On the outside of each robot arm a coloured panel lies on a glowing plastic layer, whose edge must show all round it as a line of light. A foil under that layer senses a hand through both. Heights are from the arm's root plane, distances down the arm from the shoulder's axis. The layer is a teardrop: radius 56 about a point at 14 mm, radius 16 about one at 257. Its face is doubly curved. At 0, 85, 150 and 272 mm it peaks at 69, 79, 78 and 66 mm; the cross-sections are superellipses (exponent 2.8 to 2.6), 66, 65, 61 and 47 mm half wide and 31, 30, 29 and 27 half high. A moulding stub under 0.5 mm high, 7 mm across, stands on the centre line at 89 mm. The panel must come off to reach screws. 600 a year.

The panel repeats the layer's teardrop 6 mm further in, with end radii of 50 and 10 mm. That leaves an even 6 mm line of light and a panel about 303 mm long and 100 broad.

Its back follows the curved face with 0.1 mm for peelable tape, so it can be lifted off to reach the screws. It is 2 mm thick but for one small pocket. An even wall moulds without sink marks, and a thin one keeps the hand close to the sensing foil.

The curve in two directions rules out flat sheet, so it is moulded in ABS, which paints well. The arm is symmetrical about its centre line, so one mould serves left and right.

A shallow round pocket in the back, about 0.5 mm deep, clears the stub at 89 mm. Without it the panel would rock on the stub. About 1.5 mm of wall remains there.

CAD program (FreeCAD, mm):

```python
"""Outer inlay."""

import math
import FreeCAD as App
import Part
from FreeCAD import Vector


def sin(angle):
    return math.sin(math.radians(angle))


def cos(angle):
    return math.cos(math.radians(angle))


BOND = 0.1  # peelable tape
ARM_ROWS = [(-66, 20, 32, 9, 2.2), (-60, 12, 41, 28, 2.3), (-45, 7, 52, 48, 2.5), (-25, 5, 61, 60, 2.7), (0, 7, 68, 65, 2.8), (40, 13, 74, 66, 2.8), (85, 19, 78, 64, 2.8), (150, 20, 77, 60, 2.8),
            (210, 17, 72, 54, 2.7), (272, 13, 65, 46, 2.6), (330, 9, 56, 38, 2.5), (390, 7, 43, 27, 2.3), (418, 9, 34, 18, 2.2), (431, 15, 26, 6, 2.1)]
INLAY = (14, 56, 257, 16)  # teardrops: centre and radius of each end
RIM_W = 6
RIM_SINK = 1.2
INLAY_T = 2
RIM_GATE = (89, 0, 78.9)


def even(rows, count):
    """Rows at even steps, on curves that pass through the given ones without overshooting."""
    steps = [math.dist(a[:-1], b[:-1]) for a, b in zip(rows, rows[1:])]
    rates = [[(v - u) / h for u, v in zip(a, b)] for a, b, h in zip(rows, rows[1:], steps)]
    slopes = [rates[0], *([2 * p * q / (p + q) if p * q > 0 else 0 for p, q in zip(a, b)] for a, b in zip(rates, rates[1:])), rates[-1]]
    out = []
    for i in range(count):
        s, k = i * sum(steps) / (count - 1), 0
        while k < len(steps) - 1 and s > steps[k]:
            s, k = s - steps[k], k + 1
        t, h = s / steps[k], steps[k]
        out.append([(1 + 2 * t) * (1 - t) ** 2 * a + t * (1 - t) ** 2 * h * p + t * t * (3 - 2 * t) * b + t * t * (t - 1) * h * q for a, b, p, q in zip(rows[k], rows[k + 1], slopes[k], slopes[k + 1])])
    return out


def oval(centre, u, v, fullness, count):
    """Points of a superellipse with the half axes u and v."""
    turns = [(cos(360 * k / count), sin(360 * k / count)) for k in range(count)]
    return [centre + (u * c + v * s) * (1 / (abs(c) ** fullness + abs(s) ** fullness) ** (1 / fullness)) for c, s in turns]


def closed_spline(points):
    curve = Part.BSplineCurve()
    curve.interpolate(Points=points, PeriodicFlag=True, Parameters=[float(i) for i in range(len(points) + 1)])
    return Part.Wire([curve.toShape()])


def skin(rings, depth=0):
    """The solid lofted through rings of points, or the one that lies a given depth inside it."""
    def tangent(before, here, after):
        return sum(((b - a) * (1 / (b - a).Length ** 2) for a, b in ((before, here), (here, after)) if (b - a).Length), Vector())

    wires, last = [], len(rings) - 1
    for i, ring in enumerate(rings):
        cap = (ring[0] - ring[len(ring) // 2]).cross(ring[len(ring) // 4] - ring[0]).normalize() * (-1 if i == 0 else 1)
        points = []
        for j, p in enumerate(ring):
            out = tangent(ring[j - 1], p, ring[(j + 1) % len(ring)]).cross(tangent(rings[max(i - 1, 0)][j], p, rings[min(i + 1, last)][j])).normalize()
            points.append(p - (out if 0 < i < last else (out + cap) * (1 / (1 + out.dot(cap)))) * depth)
        wires.append(closed_spline(points))
    return Part.makeLoft(wires, True, False, False, 8)


def prism(face, start, end):
    """A face in the XY plane, extruded from start to end."""
    return face.translated(Vector(0, 0, start)).extrude(Vector(0, 0, end - start))


def teardrop(sizes, inset=0):
    top, top_r, tip, tip_r = sizes
    slope = math.degrees(math.asin((top_r - tip_r) / (tip - top)))
    (ax, ay), (bx, by) = [(x + (r - inset) * sin(slope), (r - inset) * cos(slope)) for x, r in ((top, top_r), (tip, tip_r))]
    return Part.Face(Part.Wire([
        Part.Arc(Vector(ax, ay, 0), Vector(top - top_r + inset, 0, 0), Vector(ax, -ay, 0)).toShape(),
        Part.makeLine(Vector(ax, -ay, 0), Vector(bx, -by, 0)),
        Part.Arc(Vector(bx, -by, 0), Vector(tip + tip_r - inset, 0, 0), Vector(bx, by, 0)).toShape(),
        Part.makeLine(Vector(bx, by, 0), Vector(ax, ay, 0)),
    ]))


def arm_skin(depth=0):
    return skin([oval(Vector(x, 0, (z0 + z1) / 2), Vector(0, 0, (z0 - z1) / 2), Vector(0, half, 0), n, 24) for x, z0, z1, half, n in even(ARM_ROWS, 36)], depth)


def overlay(outer, inner, region, relief):
    """The layer between two skins, inside a region."""
    return outer.common(region).cut(inner).cut(relief)


def gate_relief(at):
    """Room for the stub of a sprue under the piece that covers it."""
    return Part.makeCone(4.6, 3.6, 1.6, Vector(*at) + Vector(0, 0, -1))


RIM_TOP = RIM_SINK - BOND - INLAY_T


def outer_inlay_layer():
    return arm_skin(RIM_TOP - BOND - INLAY_T), arm_skin(RIM_TOP - BOND), prism(teardrop(INLAY, RIM_W), 42, 100), gate_relief(RIM_GATE)


result = overlay(*outer_inlay_layer())
Part.show(result)
```
